- One of a pair of equal pieces that hold two links of a robot's wrist together; fitters and hire depots must open the joint with a hex key from outside.
- The links meet face to face at z 0. Each has a lip 60 mm across and 1.5 mm thick, whose back slopes at 30 degrees to the face, down to a neck of 55 mm.
- A shoulder stands 5 mm or more from the face on each side, on bodies 70 to 77 mm across. Nothing should stand out beyond 77 mm, because guests are near.
- A pilot centres the links and dowels take the twist.
- Load: up to 28 N m of bending, which tries to open the faces.
- Indoors, with an occasional spilled drink.
- 2,400 pieces a year.

The sloping backs of the lips invite a wedge: a ring with a matching groove, in two halves, drawn together across the split. The groove's two flanks share the radial pull, so at 30 degrees they press the faces together with 1 / (2 tan 30) = 0.87 times that pull, before friction.

I turn the ring whole from 6061-T6 plate, so both halves share one groove, and then part it. It is 77 mm outside, as wide as the largest body, and 9.5 mm wide, which leaves at least 0.25 mm to each shoulder. The groove is 60.8 mm and the bore 56 mm, so neither lip nor neck touches bottom and only the flanks bear. Each half ends 0.5 mm short of the split, which leaves 1 mm to tighten.

Each half has a clearance hole at one end and an M3 thread at the other, so a single pattern serves both. The screw's head sits in a 6 mm wide notch, inside the 77 mm outline and open to a key.

CAD program (CadQuery, mm):

```python
"""Wrist clamp."""

import math
import cadquery as cq

PITCH = {2: 0.4, 2.5: 0.45, 3: 0.5, 4: 0.7, 5: 0.8, 6: 1, 8: 1.25, 10: 1.5}
CORE = {2: 1.6, 2.5: 2.05, 3: 2.5, 4: 3.3, 5: 4.2, 6: 5, 8: 6.8, 10: 8.5}  # tap drills
CLEAR = {2: 2.4, 2.5: 2.9, 3: 3.4, 4: 4.5, 5: 5.5, 6: 6.6, 8: 9}
EDGE = 0.3
V_ANGLE = 30  # flanks of the link couplings


class Wrist:
    """Sizes of the three wrist joints."""
    D = 77
    # coupling
    LIP_D, NECK_D, LIP_T, NECK_L = 60, 55, 1.5, 5
    CLAMP_M, CLAMP_R, CLAMP_SEAT, CLAMP_L, CLAMP_NOTCH = 3, 33.5, 7, 12, 6


CLAMP_GAP, CLAMP_SIDE = 0.5, 0.25  # at each end of a clamp half, and beside it


def corners(points):
    """A lathe outline as (radius, z), from rows of diameter, z and, where given, a chamfer."""
    flat, out = [cq.Vector(p[0] / 2, p[1], 0) for p in points], []
    for k, (p, here) in enumerate(zip(points, flat)):
        ways = [(flat[(k + step) % len(flat)] - here).normalized() for step in (-1, 1)]
        out += [here + way * p[2] for way in ways] if len(p) > 2 else [here]
    return [(p.x, p.y) for p in out]


def drilled(part, at, d, depth):
    """A hole along the normal of the workplane."""
    return part.cut(at.circle(d / 2).extrude(depth))


def tapped(part, at, m, depth):
    """A blind thread along the normal of the workplane, with the tap drill three pitches deeper."""
    part = drilled(part, at, m, depth)
    return drilled(part, at, CORE[m], depth + 3 * PITCH[m])


def clamp_outline(j):
    slope, side, bore, groove = math.tan(math.radians(V_ANGLE)), j.NECK_L - CLAMP_SIDE, j.NECK_D + 1, j.LIP_D + 0.8
    mouth, floor = (j.LIP_T + (j.LIP_D - d) / 2 * slope for d in (bore, groove))
    return [(bore, side, EDGE), (j.D, side, EDGE), (j.D, -side, EDGE), (bore, -side, EDGE), (bore, -mouth), (groove, -floor), (groove, floor), (bore, mouth)]


def clamp_screw(j):
    """Where a clamp half's own screw bears; it points across the split into the other half."""
    return cq.Workplane("YZ", origin=(j.CLAMP_SEAT, j.CLAMP_R, 0))


def clamp_thread(j):
    return j.CLAMP_L - j.CLAMP_SEAT + 1


j = Wrist

half = (
    cq.Workplane("XZ")
    .polyline(corners(clamp_outline(j)))
    .close()
    .revolve(360, (0, 0, 0), (0, 1, 0))
    .cut(cq.Workplane("YZ", origin=(CLAMP_GAP, 0, 0)).rect(2 * j.D, 2 * j.D).extrude(-j.D))
)
half = drilled(half, clamp_screw(j), CLEAR[j.CLAMP_M], -j.CLAMP_SEAT)
half = half.cut(
    clamp_screw(j)
    .center(j.CLAMP_SEAT, 0)
    .slot2D(2 * j.CLAMP_SEAT + j.CLAMP_NOTCH, j.CLAMP_NOTCH)
    .extrude(j.D / 2)
)
half = tapped(half, cq.Workplane("YZ", origin=(CLAMP_GAP, -j.CLAMP_R, 0)), j.CLAMP_M, clamp_thread(j))

result = half
```
